A rolled soft actuator, 5.8 mm across with a 2.7 mm hollow, needs an end cap that anchors it in the frame of a flapping microrobot. The frame is two conducting side plates, 2.62 mm apart inside and 2.94 outside, each with a window 7.0 mm tall centred on the roll's axis; the cap goes in through them from one side with the roll already on it, is glued with its back against the square ends of both windows, and must end up centred and square with no jig. Silver paste between 2.8 and 5.8 mm diameter joins roll and cap and must not touch the plates, since the roll works at 1,925 V. A 0.1 mm wire has to reach that paste from outside the roll. The roll pushes or pulls with up to 0.6 N at 330 Hz, and its hollow must breathe; make 40 a year.

Because the side plates conduct, the cap is insulating glass laminate, 0.16 mm thick and cut by laser. The outline does the locating. A bar 6.9 mm tall fits the 7.0 mm windows and crosses both plates, so it centres the roll and stops it turning. Its leading end is tapered to find the second window. At the other end, shoulders 7.6 mm tall stop on the outside of the first plate. The cap's back lies flat against the ends of both windows: they square it and take the roll's push, and the glue there takes its pull.

Round the bar lies a 6.0 mm disc, which keeps a 0.1 mm rim outside the paste. The vent is only 2.0 mm, well inside the paste's 2.8 mm bore, so that a spark can't take a short way through it to the plates. A 1 mm lug at 45 degrees carries the paste out beyond the roll. Its 0.3 mm hole, 3.3 mm from the axis, lets the wire be glued before it ends in the paste, so the paste takes no pull.

The part in CadQuery (millimetres):

```python
"""Fixed cap."""

import math
import cadquery as cq

PLY = 0.16                      # airframe laminate
CORNER = 0.08                   # half the radius of the inside corners where the lug meets the disc
GLUE_GAP = 0.1                  # the bar's whole play in the window's height, 0.05 a side
LEAD_IN = 0.1
INNER_W = 2.62
FRAME_W = INNER_W + 2 * PLY
WINDOW_H = 7
CAP_D = 6
CAP_BORE = 2                                            # vents the roll, well clear of the paste and of the side plates' edges
CAP_NOSE, CAP_SHOULDER = 0.6, 0.3                       # the fixed cap slides between the window's edges until its shoulders meet the side plate
LUG_D, LUG_R, LUG_ANGLE, LUG_HOLE = 1, 3.3, -45, 0.3    # the lead is glued through this hole and ends in the paste


def slanted(start, length, angle):
    return (start[0] + length * math.cos(math.radians(angle)), start[1] + length * math.sin(math.radians(angle)))


def cap_outline():
    lug = cq.Workplane("XY").center(LUG_R / 2, 0).slot2D(LUG_R + LUG_D, LUG_D).extrude(PLY)
    return (
        cq.Workplane("XY")
        .circle(CAP_D / 2)
        .extrude(PLY)
        .union(lug)
        .edges("|Z")
        .edges("<X")
        .fillet(2 * CORNER)
        .rotate((0, 0, 0), (0, 0, 1), LUG_ANGLE)
    )


# the window's edges centre and clock it
nose = (
    cq.Workplane("XY")
    .center(CAP_NOSE / 2, 0)
    .rect(FRAME_W + CAP_NOSE, WINDOW_H - GLUE_GAP)
    .extrude(PLY)
    .edges("|Z and >X")
    .chamfer(CAP_NOSE - LEAD_IN)
)
shoulder = (
    cq.Workplane("XY")
    .center(-(FRAME_W + CAP_SHOULDER) / 2, 0)
    .rect(CAP_SHOULDER, WINDOW_H + 2 * CAP_SHOULDER)
    .extrude(PLY)
)
bore = cq.Workplane("XY").circle(CAP_BORE / 2).extrude(PLY)
lug_hole = cq.Workplane("XY").pushPoints([slanted((0, 0), LUG_R, LUG_ANGLE)]).circle(LUG_HOLE / 2).extrude(PLY)

result = nose.union(shoulder).union(cap_outline()).cut(bore).cut(lug_hole)
```
